Design the piece that joins a drive wheel to its gearhead's shaft on a small indoor robot. All distances run outward along the shaft from the outer face of the arm that carries the gearhead.

- Shaft: 15 mm diameter, ending at 31 mm, with a threaded hole in its end.
- Key: 5 x 5 x 22 mm, from 6 to 28 mm; its top is 9.5 mm from the axis.
- The gearhead's fixed boss ends at 3 mm.
- The wheel's mounting face is at 28 mm, with a 26 mm centring bore whose floor rests on the shaft's end at 31 mm. A screw through that floor draws the wheel inward.
- Four M5 wheel screws on a 38 mm circle, at 45° to the key.
- 7.6 N m peak, reversing; 210 N radial.
- Wheels are changed in service.

Quantity: 400 a year.

Torque comes in through a key and leaves through four screws, both close to the axis. I turn a flanged sleeve from C45 bar and broach its keyway.

At the peak the key carries 7.6 / 0.0075 = 1,013 N. It stands 2 mm into the sleeve over 22 mm, so the pressure is 23 MPa. The sleeve is 25.94 mm in diameter, which leaves about 3 mm of wall over the keyway and centres the wheel in its 26 mm bore.

The flange is 48 mm across and 10 mm thick. Its outer face is the wheel's seat at 28 mm, and it is tapped M5, so a wheel comes off from outside without loose nuts. The inner end starts at 4 mm, 1 mm clear of the fixed boss. The outer end stops at 30.5 mm, half a millimetre short of the shaft's, so the central screw pulls the wheel against the shaft and not against the sleeve.

CAD program (CadQuery, mm):

```python
"""Axle. A keyed flange on the gearhead's shaft, whose own bearings carry the wheel."""

import cadquery as cq

THICK = 4
GEAR_BOSS = (34, 7)
SHAFT_D = 15
SHAFT_L = 35
KEY = 5
HUB_FACE = 28
HUB_PILOT = 26
HUB_PCD = 38
SHAFT_END = SHAFT_L - THICK


def half_section(*corners):
    """A profile to revolve about z, from (radius, z) corners."""
    return cq.Workplane("XZ").polyline(corners).close()


AXLE_END, AXLE_FLANGE, AXLE_TOP = GEAR_BOSS[1] - THICK + 1, (48, 10), SHAFT_END - 0.5
KEY_TOP = SHAFT_D / 2 + 2.3

bore, pilot, r, neck = SHAFT_D / 2, HUB_PILOT / 2 - 0.03, AXLE_FLANGE[0] / 2, HUB_FACE - AXLE_FLANGE[1]
axle = half_section(
    (bore + 0.5, AXLE_END), (pilot - 0.5, AXLE_END), (pilot, AXLE_END + 0.5), (pilot, neck), (r, neck), (r, HUB_FACE),
    (pilot, HUB_FACE), (pilot, AXLE_TOP - 0.5), (pilot - 0.5, AXLE_TOP), (bore, AXLE_TOP), (bore, AXLE_END + 0.5),
).revolve(360, (0, 0, 0), (0, 1, 0))
axle = axle.cut(cq.Workplane("XY").box(KEY_TOP, KEY, AXLE_TOP, centered=(False, True, False)))
axle = axle.cut(cq.Workplane("XY").polarArray(HUB_PCD / 2, 45, 360, 4).circle(2.5).extrude(AXLE_TOP))

result = axle
```
